Design the pressure tube of an underwater zoom camera that works at 30 bar in seawater and is opened for service; 12 a year. From the tube's rear face, an end cap enters with an O-ring on a 47 mm seat and an M46 x 1 thread ending 12 mm in, the camera on it is up to 43.5 mm across and ends at 130 mm, and an aluminium clamp with a zinc anode grips a 60 mm diameter from 46 to 70 mm. A glass window 68 mm across and 12 mm thick closes the front with a 64 x 2 mm O-ring, held by a ring with an M70 x 1.5 thread, and the sea pushes it on with 9.7 kN.

The tube keeps out 30 bar and gives the window a flat seat. It is turned from 316 hollow bar, one end after the other. Its threads and seal faces are opened again and again, and 316 has no coating there to wear through. The cap and the ring are of 316 too, and dry 316 threads gall on each other, so both threads get anti-seize grease at every closing.

The rear is 60 mm outside for the clamp, with a 44.5 mm bore that passes the 43.5 mm camera. Its wall carries about 3 x 30 / 6.8 = 13 MPa beside the rear thread. Only the front swells to 74 mm, for the M70 thread. Keeping 74 mm over the rear 80 mm would add 0.9 kg.

The front face is 132 mm from the rear, 2 mm beyond the lens. The glass rests on a ring from 48 to 64 mm, which spreads the sea's push to 7 MPa. A step 1.6 mm deep round that ring holds the O-ring.

The rear mouth has a cone of 20 degrees a side, 1.5 mm long, from 48.1 down to 47 mm. A 0.3 mm chamfer at 45 degrees would open to 47.6 mm, no wider than the cap's 44 x 1.5 mm O-ring stands in its groove, so the edge could nick the ring. The cone clears the ring by 0.25 mm all round. It ends 0.3 mm short of the closed cap's groove, so the ring seals on the full 47 mm seat.

The model, in FreeCAD:

```python
"""Zoom tube."""

import math
import FreeCAD as App
import Part
from FreeCAD import Vector

D = 60
FRONT_D = 74
THREAD = 70
LENGTH = 132
GLASS_D = 68
REAR_BORE = 44.5
BORE = 48
CAP_THREAD = 46
CAP_SEAL_D = 47
CAP_MOUTH = (48.1, 1.5)  # diameter and length of the cone that leads the cap's O-ring into its seat
CAP_IN = 12
EDGE = 0.3


def contour(rows, sign, edge):
    """Radius and z along rows: the first z, then (diameter, to z) or (diameter, to diameter, to z). Corners that lead into a fit are chamfered."""
    z, spans = rows[0], []
    for row in rows[1:]:
        spans.append((row[0] / 2, row[-2] / 2, z, row[-1]))
        z = row[-1]
    points = []
    for k, (r0, r1, z0, z1) in enumerate(spans):
        before = max((sign * r for s in spans[:k] for r in s[:2]), default=-999)
        after = max((sign * r for s in spans[k + 1:] for r in s[:2]), default=-999)
        a, b = (max(0, min(edge, sign * r0 - top)) if r0 == r1 else 0 for top in (before, after))
        points += [(r0 - sign * a, z0), (r0, z0 + a), (r1, z1 - b), (r1 - sign * b, z1)]
    return [p for k, p in enumerate(points) if not k or math.dist(p, points[k - 1]) > 1e-6]


# The window lies on the front face, with its O-ring in the step round it.
neck, seat = LENGTH - 15, LENGTH - 1.6
outside = contour(
    (0, (D, 80), (D, FRONT_D, 92), (FRONT_D, neck), (THREAD - 2.4, neck + 3), (THREAD, seat), (GLASS_D - 4, LENGTH)),
    1,
    EDGE,
)
inside = contour(
    (0, (CAP_MOUTH[0], CAP_SEAL_D, CAP_MOUTH[1]), (CAP_SEAL_D, 6), (CAP_THREAD, CAP_IN + 0.5), (CAP_THREAD + 0.4, CAP_IN + 3), (REAR_BORE, min(96, neck - 2)), (BORE, LENGTH)),
    -1,
    EDGE,
)

points = [Vector(r, 0, z) for r, z in outside + inside[::-1]]
profile = Part.Face(Part.makePolygon(points + [points[0]]))

result = profile.revolve(Vector(0, 0, 0), Vector(0, 0, 1), 360)
Part.show(result)
```
